We need the tank for a 100 °C bench water bath: 10 L in use, at least 12 L to the brim, easy to wipe out. Datum: centre of the rim's top, x to the right.

It drops into a housing 350 x 318 outside, through a clear opening of 336 x 304. The housing's top edge is 3.5 below datum, under a 2.7 mm soft strip, and drips must not run in there. Four supports carry the floor's underside at 150.8 below datum, within x ±110 to ±128, y ±85 to ±115.

Through the floor: heater threads M14 at (105, ±40), an M8 gland at (-82, 64), a welded 10 mm drain tube at (-45, -62). Through the right end wall: an M8 probe at y 20, 123 down, and an 8 mm sensor spigot at y 0, 89 down.

A loaded cover puts 62 N on the rim; beakers put 57 N on the floor. 3,000 a year.

Hot water and wiping call for stainless 304 without seams, and 3,000 a year pays for drawing tools. The sheet is 0.8 mm, drawn in two stages with an anneal between them.

The mouth is 326 x 296 mm and the depth 150, which gives about 13.4 L. Corners of R50, a floor radius of 20 and walls leaning 3° help the draw and leave no corner that a cloth misses. The floor stays flat where the supports and glands sit.

The rim runs out to 352 x 320 mm and turns down in a skirt 6 mm deep, flared by 20°. It ends 2.5 mm below the housing's top edge, so drips fall outside.

Holes are pierced after drawing, which would distort them: 14.5 mm for M14, 8.3 for the three 8 mm fittings, and a close 10.1 for the tube that is welded in.

The part in CadQuery (millimetres):

```python
"""Tank. Its origin is the centre of the rim's top; FLOOR and the places of the holes count z from the bench, TOP below that."""

import math
import cadquery as cq

S = 0.8
TOP = 220
TANK_W, TANK_D, TANK_H, TANK_R = 326, 296, 150, 50
TAPER, MOUTH_R = 3, 4
FLOOR_R = 20
RIM_W, RIM_D, RIM_R, RIM_EDGE, SKIRT_H, SKIRT_FLARE = 352, 320, 7, 2.4, 6, 20
FLOOR = TOP - TANK_H
HEATER_X = 105
HEATER_SPAN = 80
GLAND = 14
PORT = 8
ELECTRODE_AT = (0, 131)  # y, z in the end wall
PROBE_AT = (20, 97)
CAPILLARY_AT = (-82, 64)
DRAIN_AT = (-45, -62)
DRAIN_D = 10
SLOPE = math.tan(math.radians(TAPER))


def end_wall(y, z):
    """A place on the wet face of the tank's end wall, with z pointing into the water."""
    return cq.Plane(origin=(TANK_W / 2 - (TOP - z) * SLOPE, y, z), xDir=(0, 1, 0), normal=(-1, 0, SLOPE))


def frustum(w, d, r, z, h, flare, edge):
    """A rounded block that hangs h below z and widens downward by flare; edge rounds its narrow end."""
    grow = h * math.tan(math.radians(flare))
    upper = cq.Sketch().rect(w, d).vertices().fillet(r)
    lower = cq.Sketch().rect(w + 2 * grow, d + 2 * grow).vertices().fillet(r + grow)
    return (
        cq.Workplane("XY", origin=(0, 0, z))
        .placeSketch(upper, lower.moved(cq.Location(cq.Vector(0, 0, -h))))
        .loft()
        .edges(">Z" if flare > 0 else "<Z")
        .fillet(edge)
    )


def mouth_edges(z):
    """Selects the edges around the tank's mouth at height z, inside the edges of the rim."""
    x, y = TANK_W / 2 + 2, TANK_D / 2 + 2
    return cq.selectors.BoxSelector((-x, -y, z - 0.1), (x, y, z + 0.1), boundingbox=True)


def tank_shell(skirt=SKIRT_H):
    """The drawn pan before it is pierced; z = 0 is the top of its rim."""
    wall = S * math.tan(math.radians(45 - TAPER / 2))
    lip = S * math.tan(math.radians(45 - SKIRT_FLARE / 2))
    return (
        frustum(RIM_W, RIM_D, RIM_R, 0, skirt, SKIRT_FLARE, RIM_EDGE)
        .cut(frustum(RIM_W - 2 * lip, RIM_D - 2 * lip, RIM_R - lip, -S, skirt, SKIRT_FLARE, RIM_EDGE - S))
        .union(frustum(TANK_W + 2 * wall, TANK_D + 2 * wall, TANK_R + wall, -S, TANK_H, -TAPER, FLOOR_R + S))
        .edges(mouth_edges(-S))
        .fillet(MOUTH_R - S)
        .cut(frustum(TANK_W, TANK_D, TANK_R, 0, TANK_H, -TAPER, FLOOR_R))
        .edges(mouth_edges(0))
        .fillet(MOUTH_R)
    )


GLANDS = [cq.Plane(origin=(HEATER_X, s * HEATER_SPAN / 2, FLOOR)) for s in (-1, 1)]
PORTS = end_wall(*PROBE_AT), end_wall(*ELECTRODE_AT), cq.Plane(origin=(*CAPILLARY_AT, FLOOR))
TANK_HOLES = [
    *[(g, GLAND + 0.5) for g in GLANDS],
    (cq.Plane(origin=(*DRAIN_AT, FLOOR)), DRAIN_D + 0.1),
    *[(port, PORT + 0.3) for port in PORTS],
]

tank = tank_shell()
for place, d in TANK_HOLES:
    tank = tank.cut(cq.Workplane(place).circle(d / 2).extrude(2 * S, both=True).translate((0, 0, -TOP)))

result = tank
```
